This housing holds the shafts of a right-angle gear unit in an oil bath and must serve left-hand and right-hand units alike, 120 a year. Measured from the output axis in the middle plane, the output bearings are 100 mm outside and 23 wide and start 32 from the plane on each side; a parallel shaft, 18.9 toward the motor and 107.2 lower, has bearings of 62 by 17.25 starting at 36; a bevel-pinion cartridge, 62 across with a 98 flange, enters from the motor's end at that lower height and seats at 138.4; and the motor adapter bolts on at 182, with its input axis 60 below the output. The largest wheel is 178 across and 44 wide, a crank hub turns 73 from the plane, the seat lies 195 below the axis, and a rod pulls with up to 21 kN, 244 from the plane.

Two shaft directions, an oil room and 120 pieces a year suit a sand casting in grey iron. The pattern parts on the middle plane with 1 degree of draft, and foot and front carry 4 mm of stock for milling.

Both hands come from symmetry: the bearing bores and their circlip grooves are the same on each side, so the output shaft can leave either way. The width of 140 mm stays 3 mm clear of the crank's hub.

The wheels are too large for the bearing bores, so they enter from below through a mouth of 183 by 74 mm, which passes the 178 mm wheel. A recess round the mouth takes a cover and its O-ring. At the front, a chamber 100 mm across leads to the cartridge's seat.

The foot has four M12 threads, and a hole and a slot for two dowels. The slot lets the housing drop on even if the dowels' pitch is slightly out.

CAD program (CadQuery, mm):

```python
"""Gear housing. One casting serves both hands: the output shaft goes in from either side."""

import math
import cadquery as cq

SHAFT_Z = 285
CRANK_ANGLE = 30  # from straight down toward the motor
EDGE = 0.5  # lead-in on shafts and bores
EDGE_BREAK = 0.4  # on cut edges that a hand meets
SNUG = 0.015  # a bearing's journal, k6 or m6, is this much over its ring, and its seat, M7, this much under
DRAFT = 1
CAST_STOCK = 4
PITCH = {3: 0.5, 4: 0.7, 5: 0.8, 6: 1, 8: 1.25, 10: 1.5, 12: 1.75}
CORE = {3: 2.5, 4: 3.3, 5: 4.2, 6: 5, 8: 6.8, 10: 8.5, 12: 10.2}
RING_GROOVES = {1.5: (2, 1.15), 2: (2.7, 1.5), 2.5: (3.4, 1.9)}  # by the O-ring's cord: width, depth
RUN_OUT = 2.5  # pitches of drilled hole under a blind thread
CIRCLIPS = {52: (2, 55, 6.7, 4.7), 62: (2, 65, 7.3, 5.5), 100: (3, 103.5, 9.2, 8.4)}  # DIN 472 by bore: thickness, groove, lug, back
GROOVE_PLAY = 0.15  # a circlip that takes thrust lies on its groove's outer wall
DOWEL_D, DOWEL_L = 8, 20
BEAM_H = 60
FOOT_T = 10
SEAT_T = 20
SEAT_Z = FOOT_T + BEAM_H
FIRST_MODULE = 1.25
FIRST_TEETH = (15, 58)
FIRST_HELIX = 15
LAST_MODULE = 3
LAST_TEETH = (14, 57)
LAST_HELIX = 12
FIRST_CENTRES = FIRST_MODULE * sum(FIRST_TEETH) / 2 / math.cos(math.radians(FIRST_HELIX))
LAST_CENTRES = LAST_MODULE * sum(LAST_TEETH) / 2 / math.cos(math.radians(LAST_HELIX))
OUTPUT_BEARING = (65, 100, 23, 17.5, 24)  # 32013
PINION_BEARING = (30, 62, 17.25, 14, 16)  # 30206
SHIM_T = 1  # picked in steps of 0.05 to set the bearings' preload and the bevel wheel's place
CARTRIDGE_SHIM_T = 0.5  # picked from 0.3 to 0.8 to give the bevel pinion its marked mounting distance
BOX_W, BOX_END, BOX_TOP, BOX_FRONT, BOX_BEVEL = 140, 105, 115, 182, 6
BOX_FOOT = SHAFT_Z - SEAT_Z - SEAT_T
SLOPE_X, SLOPE_Z = -111, 18  # where the slope leaves the top and meets the front
MOTOR_Z = -60
PINION_Z = MOTOR_Z - FIRST_CENTRES
PINION_X = -math.sqrt(LAST_CENTRES**2 - PINION_Z**2)
FACE_HOLE_D, FACE_HOLE_DEEP = 12, 16  # spare mounting threads
SIDE_HOLES, FACE_HOLE_Y, TOP_HOLES, END_HOLES = 124, 57, (-90, 64), (-75, 85)
RECESS_AT, RECESS_SIZE, RECESS_DEEP, RECESS_CORNER = (-126, -4), (46, 28), 4, 5.5
BOX_WALL, END_WALL, ROOM_HALF, ROOM_FILLET, RELIEF_HALF = 12, 10, 37, 10, 56
MOUTH_FRONT, MOUTH_END, BULKHEAD_TOP = -100, 83, -30  # the wheels go in from below
RELIEFS = (((-156, -18), (-74, -18), (-86, 70), (-104, 78), (-156, 8)), ((24, -158), (70, -158), (70, -100), (40, -80), (24, -80)))
FOOT_HOLES, FOOT_HOLE_DEEP, FOOT_DOWEL = (-140, 82), 23, (-110, 56)
FOOT_DOWEL_D, FOOT_SLOT_L = 8.03, 12  # the dowels stand in the seat; a slip-fit reamer's hole takes one, and a slot that points at it the other, whatever their pitch
MOUTH_L = MOUTH_END - MOUTH_FRONT
COVER_LAP, COVER_CORNER, COVER_T, COVER_X, COVER_PLAY = 16, 40, 5, (MOUTH_FRONT + MOUTH_END) / 2, 0.5  # the cover laps the mouth all round
COVER_L, COVER_W = MOUTH_L + 2 * COVER_LAP, 2 * (ROOM_HALF + COVER_LAP)
COVER_SCREWS, COVER_SCREW_OFF, COVER_SCREW_DEEP = (-60, 0, 60), 9, 13  # three at each side of the mouth and one at each end
SUMP_RING, SUMP_LAND = (162, 2), 2  # O-ring's bore and cord, and the metal between mouth and groove; the cover lies on metal
COVER_RECESS = COVER_T + 0.2
CHAMBER_D = 100  # room of the first wheel, round the bevel pinion's axis, with a lobe for the first pinion
OIL_HOLE_D, OIL_HOLE_Z = 8, -53
OIL_PLUG_D = 16
FILLER_X = -15
LEVEL_Z = -22
DRAIN_Z = -160
ADAPTER_SCREW_Y, ADAPTER_SCREW_Z, ADAPTER_SCREW_DEEP, ADAPTER_DOWEL = 56, (MOTOR_Z, -152), 20, (56, -8)
OUTPUT_SPAN, PINION_SPAN = 32, 36  # from the middle plane to each inner ring
DATUM_R, DATUM_D, DATUM_DEEP = 135, 8, 12  # a gauge pin passes through the crank into the housing when the crank stands at its zero
BEVEL_MOUNT = 74  # cone apex to the bevel pinion's back
CARTRIDGE_D = 62
CARTRIDGE_PCD = 88
CARTRIDGE_SEAT = 46
CARTRIDGE_SCREW_DEEP = 14
SEAT_X = PINION_X - BEVEL_MOUNT - CARTRIDGE_SEAT + CARTRIDGE_SHIM_T
PINION_HOLE_D = 27


def on_circle(d, angles):
    return [(d / 2 * math.cos(math.radians(a)), d / 2 * math.sin(math.radians(a))) for a in angles]


DIAGONALS = (45, 135, 225, 315)


def sink(places, d, deep):
    """Round holes at a workplane's points; deep is signed along its normal."""
    return places.circle(d / 2).extrude(deep)


def tapped(places, d, deep):
    drilled = deep + math.copysign(RUN_OUT * PITCH[d], deep)
    return sink(places, d, deep).union(sink(places, CORE[d], drilled))


def rounded_rectangle(length, width, corner):
    return cq.Sketch().rect(length, width).vertices().fillet(corner)


def rounded_polygon(points, radius):
    return cq.Sketch().polygon([*points, points[0]]).vertices().fillet(radius)


def drafted(outline, half):
    """An outline in x and z, drawn out to both sides of the parting plane y = 0 with the foundry's draft."""
    return cq.Workplane("XZ").placeSketch(outline).extrude(half, taper=DRAFT).mirror("XZ", union=True)


def cored(outline, half, radius):
    """An outline in x and z, drawn out straight to both sides of y = 0, with its rims rounded."""
    return (
        cq.Workplane("XZ", origin=(0, half, 0))
        .placeSketch(outline)
        .extrude(2 * half)
        .faces("|Y")
        .edges()
        .fillet(radius)
    )


FOOT_HOLE_PLACES = [(x, way * FACE_HOLE_Y) for x in FOOT_HOLES for way in (1, -1)]
FOOT_DOWEL_PLACES = [(FOOT_DOWEL[0], way * FOOT_DOWEL[1]) for way in (1, -1)]
OUTPUT_CLIP_AT = OUTPUT_SPAN + OUTPUT_BEARING[2] + SHIM_T
PINION_CLIP_AT = PINION_SPAN + PINION_BEARING[2] + SHIM_T
BOX_BORES = (((0, 0), OUTPUT_BEARING[1], OUTPUT_CLIP_AT), ((PINION_X, PINION_Z), PINION_BEARING[1], PINION_CLIP_AT))
SIDE_HOLE_PLACES = [(i * SIDE_HOLES / 2, k * SIDE_HOLES / 2) for i, k in ((1, 1), (-1, 1), (-1, -1), (1, -1))]
COVER_SCREW_PLACES = [(x, way * (ROOM_HALF + COVER_SCREW_OFF)) for x in COVER_SCREWS for way in (1, -1)] + [(way * (MOUTH_L / 2 + COVER_SCREW_OFF), 0) for way in (1, -1)]
SUMP_GROOVE = (MOUTH_L + 2 * SUMP_LAND, 2 * (ROOM_HALF + SUMP_LAND), ROOM_FILLET + SUMP_LAND)  # its inner edge
SUMP_GROOVE_W, SUMP_GROOVE_DEEP = RING_GROOVES[SUMP_RING[1]]
DATUM_X, DATUM_Z = on_circle(2 * DATUM_R, [270 - CRANK_ANGLE])[0]
ADAPTER_SCREW_PLACES = [(way * ADAPTER_SCREW_Y, z) for z in ADAPTER_SCREW_Z for way in (1, -1)]
CARTRIDGE_SCREW_PLACES = on_circle(CARTRIDGE_PCD, DIAGONALS)
DOWEL_HOLE_DEEP = DOWEL_L / 2 + 2


def housing_outline():
    """The casting's outline at the parting, with stock on the foot and the front."""
    front, foot = -BOX_FRONT - CAST_STOCK, -BOX_FOOT - CAST_STOCK
    knee = SLOPE_Z - CAST_STOCK * (BOX_TOP - SLOPE_Z) / (BOX_FRONT + SLOPE_X)
    return rounded_polygon([(front, foot), (BOX_END, foot), (BOX_END, BOX_TOP - BOX_BEVEL), (BOX_END - BOX_BEVEL, BOX_TOP), (SLOPE_X, BOX_TOP), (front, knee)], 4)


def housing_room(below):
    """The cored room of the gears, which runs out through the foot by so much."""
    low, inner = -BOX_FOOT - below - 2 * ROOM_FILLET, BOX_END - END_WALL
    corners = [(MOUTH_FRONT, low), (MOUTH_END, low), (MOUTH_END, PINION_Z), (inner, MOTOR_Z), (inner, BOX_TOP - BOX_WALL), (SLOPE_X + BOX_WALL / 2, BOX_TOP - BOX_WALL),
               (BOX_WALL - BOX_FRONT, SLOPE_Z - BOX_WALL / 3), (BOX_WALL - BOX_FRONT, BULKHEAD_TOP), (MOUTH_FRONT, BULKHEAD_TOP)]
    room = cored(rounded_polygon(corners, ROOM_FILLET + 2), ROOM_HALF, ROOM_FILLET)
    for relief in RELIEFS:
        room = room.union(cored(rounded_polygon(relief, ROOM_FILLET), RELIEF_HALF, ROOM_FILLET - 4))
    return room


top = cq.Workplane("XY", origin=(0, 0, BOX_TOP))
end = cq.Workplane("YZ", origin=(BOX_END, 0, 0))
foot = cq.Workplane("XY", origin=(0, 0, -BOX_FOOT))
front = cq.Workplane("YZ", origin=(-BOX_FRONT, 0, 0))
seat = cq.Workplane("YZ", origin=(SEAT_X, 0, 0))

machined = cq.Workplane("XY", origin=(-BOX_FRONT, 0, -BOX_FOOT)).box(
    2 * BOX_FRONT, 2 * BOX_W, 2 * BOX_FOOT, centered=(False, True, False)
)
housing = drafted(housing_outline(), BOX_W / 2).intersect(machined)
housing = housing.faces("<X").edges("|Z or <Z").chamfer(EDGE_BREAK)
housing = housing.cut(housing_room(CAST_STOCK))

for way in (1, -1):
    side = cq.Workplane("XZ", origin=(0, way * BOX_W / 2, 0))
    for (x, z), bore, clip_at in BOX_BORES:
        thick, groove = CIRCLIPS[bore][:2]
        lead_in = cq.Solid.makeCone(
            (bore - SNUG) / 2 + 1, (bore - SNUG) / 2, 1, cq.Vector(x, way * BOX_W / 2, z), cq.Vector(0, -way, 0)
        )
        clip = cq.Workplane("XZ", origin=(x, way * (clip_at - GROOVE_PLAY), z))
        housing = (
            housing.cut(sink(side.pushPoints([(x, z)]), bore - SNUG, way * BOX_W / 2))
            .cut(cq.Workplane(obj=lead_in))
            .cut(sink(clip, groove, -way * (thick + GROOVE_PLAY)))
        )
    housing = housing.cut(tapped(side.pushPoints(SIDE_HOLE_PLACES), FACE_HOLE_D, way * FACE_HOLE_DEEP))
    housing = housing.cut(sink(side.pushPoints([(DATUM_X, DATUM_Z)]), DATUM_D, way * DATUM_DEEP))

    recess = (
        cq.Workplane("XZ", origin=(RECESS_AT[0], way * BOX_W / 2, RECESS_AT[1]))
        .placeSketch(rounded_rectangle(*RECESS_SIZE, RECESS_CORNER))
        .extrude(way * RECESS_DEEP)
    )
    rim = cq.selectors.BoxSelector(
        (RECESS_AT[0] - RECESS_SIZE[0] / 2 - 1, way * BOX_W / 2 - 0.1, RECESS_AT[1] - RECESS_SIZE[1] / 2 - 1),
        (RECESS_AT[0] + RECESS_SIZE[0] / 2 + 1, way * BOX_W / 2 + 0.1, RECESS_AT[1] + RECESS_SIZE[1] / 2 + 1),
    )
    housing = housing.cut(recess).edges(rim).chamfer(EDGE_BREAK)

    housing = housing.cut(tapped(top.pushPoints([(x, way * FACE_HOLE_Y) for x in TOP_HOLES]), FACE_HOLE_D, -FACE_HOLE_DEEP))
    housing = housing.cut(tapped(end.pushPoints([(way * FACE_HOLE_Y, z) for z in END_HOLES]), FACE_HOLE_D, -FACE_HOLE_DEEP))

oil_port_deep = BOX_END - MOUTH_END + 1
housing = housing.cut(sink(top.pushPoints([(FILLER_X, 0)]), OIL_PLUG_D, -oil_port_deep))
housing = housing.cut(sink(end.pushPoints([(0, LEVEL_Z), (0, DRAIN_Z)]), OIL_PLUG_D, -oil_port_deep))

# foot: sump cover, its O-ring, screws and dowels
cover_recess = (
    cq.Workplane("XY", origin=(COVER_X, 0, -BOX_FOOT))
    .placeSketch(rounded_rectangle(COVER_L + 2 * COVER_PLAY, COVER_W + 2 * COVER_PLAY, COVER_CORNER + COVER_PLAY))
    .extrude(COVER_RECESS)
)
cover_seat = cq.Workplane("XY", origin=(COVER_X, 0, COVER_RECESS - BOX_FOOT))
groove_l, groove_w, groove_corner = SUMP_GROOVE
sump_groove = (
    cover_seat.placeSketch(rounded_rectangle(groove_l + 2 * SUMP_GROOVE_W, groove_w + 2 * SUMP_GROOVE_W, groove_corner + SUMP_GROOVE_W))
    .extrude(SUMP_GROOVE_DEEP)
    .cut(cover_seat.placeSketch(rounded_rectangle(*SUMP_GROOVE)).extrude(SUMP_GROOVE_DEEP))
)
housing = housing.cut(cover_recess).cut(sump_groove)
housing = housing.cut(tapped(cover_seat.pushPoints(COVER_SCREW_PLACES), 5, COVER_SCREW_DEEP))
housing = housing.cut(tapped(foot.pushPoints(FOOT_HOLE_PLACES), 12, FOOT_HOLE_DEEP))
housing = housing.cut(sink(foot.pushPoints(FOOT_DOWEL_PLACES[:1]), FOOT_DOWEL_D, DOWEL_HOLE_DEEP))
housing = housing.cut(foot.pushPoints(FOOT_DOWEL_PLACES[1:]).slot2D(FOOT_SLOT_L, FOOT_DOWEL_D, 90).extrude(DOWEL_HOLE_DEEP))

# front: first-stage chamber, cartridge seat, and the adapter's dowel and screws
chamber_edge = cq.Solid.makeCone(
    CHAMBER_D / 2 + EDGE, CHAMBER_D / 2, EDGE, cq.Vector(-BOX_FRONT, 0, PINION_Z), cq.Vector(1, 0, 0)
)
housing = housing.cut(sink(front.pushPoints([ADAPTER_DOWEL]), DOWEL_D, DOWEL_HOLE_DEEP))
housing = housing.cut(sink(front.pushPoints([(0, PINION_Z)]), CHAMBER_D, BOX_FRONT + SEAT_X))
housing = housing.cut(cq.Workplane(obj=chamber_edge))
housing = housing.cut(sink(front.pushPoints([(0, MOTOR_Z)]), PINION_HOLE_D, BOX_FRONT + SEAT_X))
housing = housing.cut(sink(seat.pushPoints([(0, PINION_Z)]), CARTRIDGE_D, MOUTH_FRONT - SEAT_X + ROOM_FILLET))
housing = housing.cut(tapped(seat.pushPoints([(y, PINION_Z + z) for y, z in CARTRIDGE_SCREW_PLACES]), 5, CARTRIDGE_SCREW_DEEP))
housing = housing.cut(sink(seat.pushPoints([(0, OIL_HOLE_Z)]), OIL_HOLE_D, MOUTH_FRONT - SEAT_X + 1))
housing = housing.cut(tapped(front.pushPoints(ADAPTER_SCREW_PLACES), 8, ADAPTER_SCREW_DEEP))

result = housing
```
